Design the side wall of the goods bay in a hospital delivery robot. The same piece should serve left and right: 400 a year.

Datum: the wall's inner face, at the bay's front plane and the floor's top face.
- Floor and ceiling faces are 435 mm apart. Their edges are turned away from the bay, 12 mm deep, and join this wall.
- The back wall's face is 315.5 mm behind the front plane; its edges turn backward 12 mm and join here too.
- At the front, a door seal needs a flat seat from 6.5 to 11.5 mm outward of the inner face.
- The outer shell's edge begins 28.5 mm outward; the gap up to it must be closed.
- A shelf guide is fixed to the wall 209 mm up, and brings 75 N.
- Frame posts stand 12 mm outward of the inner face.
- Wiped daily with disinfectant.

Disinfectant every day and a surface that goods rub along point to 304 stainless. Sheet of 1 mm is enough, because floor, ceiling, back and shelf guide all stiffen the wall where they join it, and it stays well clear of the posts.

The wall is 459 high: the 435 between floor and ceiling plus 12 at each end, so it covers their turned edges fully and can be spot-welded to them outside the bay. For the same reason it runs 12 past the back wall's face.

One bend at the front turns a flange 28 outward. It seats the door seal, closes the gap to within 0.5 of the shell's edge and keeps the tall front edge straight. The rounded bend also leaves no raw edge where hands reach in.

There are no holes, and top and bottom are alike, so the piece turned over is the opposite wall. One laser program and one bend make both.

CAD program (build123d, mm):

```python
"""Liner side. The right wall, with its inner face on x = 0; turned over, it is the left one.
The bay's front plane is y = -150.5; z = 0 is at mid-height, 217.5 above the floor's top face."""

from build123d import *

BASE_Z = 36
BASE_T = 5
DECK_T = 4
POST_L = 157
BASE_TOP = BASE_Z + BASE_T
SHELF_Z = BASE_TOP + POST_L
SHELF_TOP = SHELF_Z + DECK_T
DECK_Z = SHELF_TOP + POST_L
DECK_TOP = DECK_Z + DECK_T
HEAD_Z = 900
LINER, BAY_HALF, BAY_FRONT, BAY_BACK, LIP = 1, 145, -150.5, 165, 12
BAY_Z = DECK_TOP + 60
BAY_TOP = HEAD_Z - 40
LINER_H = BAY_TOP - BAY_Z + 2 * (LIP - LINER)
JAMB_HALF = 173


def folded(line, t, width, plane=Plane.YZ):
    """Sheet along a centre line, bent at an inner radius of one thickness."""
    with BuildSketch(plane) as section:
        with BuildLine():
            FilletPolyline(*line, radius=1.5 * t)
        trace(line_width=t)
    extrude(section.sketch, amount=width / 2, both=True)


t = LINER
with BuildPart() as part:
    folded([(JAMB_HALF - BAY_HALF, BAY_FRONT + t / 2), (t / 2, BAY_FRONT + t / 2), (t / 2, BAY_BACK + LIP)], t, LINER_H, Plane.XY)

result = part.part
```
